This is the front wall of a robot's hollow camera pedestal, whose other walls are welded 3 mm sheet of 5052, and it also carries four ultrasonic sensors of 23 g with M18 x 1 bodies and 25 mm collars. Heights are from the deck: the side walls, 152 mm apart outside, run from a base plate at 6 mm to the top at 145, and between 64.5 and 96.5 mm each is notched 62 mm deep from its front edge, to let the inner sensor's body through; a rear wall wraps forward 148 mm from the centre line, between 54 and 107 mm. The sensors sit at 80.5 mm, two of them 68 mm from the centre line and facing ahead, two at 117 mm, turned 14 degrees outward and 6.5 mm further back. Rain and knocks are usual; 200 a year.

Separate sensor housings would add seams for rain to find. One 3 mm sheet of 5052 can be wall and sensor carrier together. I cut it as a cross: a body 152 mm wide, and two arms 53 mm high that close the rear wall's wraps.

Each arm is folded back by 14 degrees, which aims the outer sensors without wedges. The fold starts 90 mm from the centre line. The inner sensor's collar ends at 80.5 mm and the outer one's begins beyond 104, so both sit on flat metal.

The sheet is tapped M18 x 1 directly. That gives three turns of thread, enough for 23 g, and saves four nuts that nobody could reach once the pedestal is welded shut.

CAD program (build123d, mm):

```python
"""Pedestal front."""

import math
from build123d import *

SKIN = 3
SKIN_R = 4
PEDESTAL_X = 76
PEDESTAL_Y = 81
PEDESTAL_H = 145
PEDESTAL_FOOT = 6
WING_X, WING_Z0, WING_Z1, WING_FOLD, WING_SWEEP, SONAR_X = 148, 54, 107, 90, 14, (68, 117)
CUT = Mode.SUBTRACT


def frame(origin, z=(0, 0, 1), x=None):
    return Plane(origin, x_dir=x, z_dir=z).location


RIGHT = (-1, 0, 0)
FRONT = (0, -1, 0)
REAR = (0, 1, 0)
HERE = Location()
WING_MID = (WING_Z0 + WING_Z1) / 2
SWEEP = math.radians(WING_SWEEP)
WING_KNEE = WING_FOLD + (SKIN_R + SKIN) * math.tan(SWEEP / 2)
SONARS = [*(frame((s * SONAR_X[0], -PEDESTAL_Y, WING_MID), FRONT) for s in (1, -1)),
          *(frame((s * SONAR_X[1], (SONAR_X[1] - WING_KNEE) * math.tan(SWEEP) - PEDESTAL_Y, WING_MID), (s * math.sin(SWEEP), -math.cos(SWEEP), 0)) for s in (1, -1))]


def sketch(outline, plane=Plane.XY):
    """A polygon; a third number rounds that corner."""
    with BuildSketch(plane) as s:
        Polygon(*[p[:2] for p in outline], align=None)
        for x, y, r in (p for p in outline if len(p) > 2):
            fillet(s.vertices().sort_by_distance((x, y, 0))[0], r)
    return s.sketch


def box_outline(x0, x1, y0, y1, *r):
    return [(x0, y0, *r), (x1, y0, *r), (x1, y1, *r), (x0, y1, *r)]


def mirrored(half):
    """An outline from its half at positive x."""
    return [*half, *[(-p[0], *p[1:]) for p in reversed(half)]]


def plate(outline, thickness, plane=Plane.XY, mode=Mode.ADD):
    extrude(sketch(outline, plane), thickness, dir=plane.z_dir, mode=mode)


def rod(d, z0, z1, places=(HERE,), mode=Mode.ADD):
    with Locations(*[at * Pos(0, 0, (z0 + z1) / 2) for at in places]):
        Cylinder(d / 2, abs(z1 - z0), mode=mode)


def bore(places, d, deep, start=0):
    """Holes that go in along -z of each place."""
    rod(d, -deep, -start, places, CUT)


def fold(plane, a, b, angle, thickness, radius):
    """Bends the sheet on plane along its edge a to b (the metal lies to the left), up if angle is positive.
    Gives the plane of the flange: its origin in the middle of the bend's end, its y pointing away."""
    a, b = plane.from_local_coords(a), plane.from_local_coords(b)
    along, middle, half = (a - b).normalized(), (a + b) / 2, (a - b).length / 2
    hinge = Axis(middle + plane.z_dir * (radius + thickness if angle > 0 else -radius), along * math.copysign(1, angle))
    edge = Plane(middle, along, along.cross(plane.z_dir))
    revolve(sketch(box_outline(-half, half, 0, thickness), edge), hinge, abs(angle))
    return Plane(hinge.position + (middle - hinge.position).rotate(Axis((0, 0, 0), hinge.direction), abs(angle)), along,
                 plane.z_dir.rotate(Axis((0, 0, 0), hinge.direction), abs(angle)))


def flange(plane, a, b, angle, thickness, radius, length):
    """A bend and a plain flange; gives the flange's plane and its far edge."""
    plane, half = fold(plane, a, b, angle, thickness, radius), math.dist(a, b) / 2
    plate(box_outline(-half, half, 0, length), thickness, plane)
    return plane, (half, length), (-half, length)


def pedestal_cross(reach):
    return mirrored([(PEDESTAL_X, PEDESTAL_FOOT), (PEDESTAL_X, WING_Z0), (reach, WING_Z0), (reach, WING_Z1), (PEDESTAL_X, WING_Z1), (PEDESTAL_X, PEDESTAL_H)])


def wing_edges(x):
    return ((x, WING_Z0), (x, WING_Z1)), ((-x, WING_Z1), (-x, WING_Z0))


sheet = Plane((0, -PEDESTAL_Y, 0), RIGHT, REAR)
with BuildPart() as p:
    plate(pedestal_cross(WING_FOLD), SKIN, sheet)
    for a, b in wing_edges(WING_FOLD):
        flange(sheet, a, b, WING_SWEEP, SKIN, SKIN_R, (WING_X - WING_KNEE) / math.cos(SWEEP) - (WING_KNEE - WING_FOLD))
    bore(SONARS, 18, SKIN)  # M18 x 1

result = p.part
```
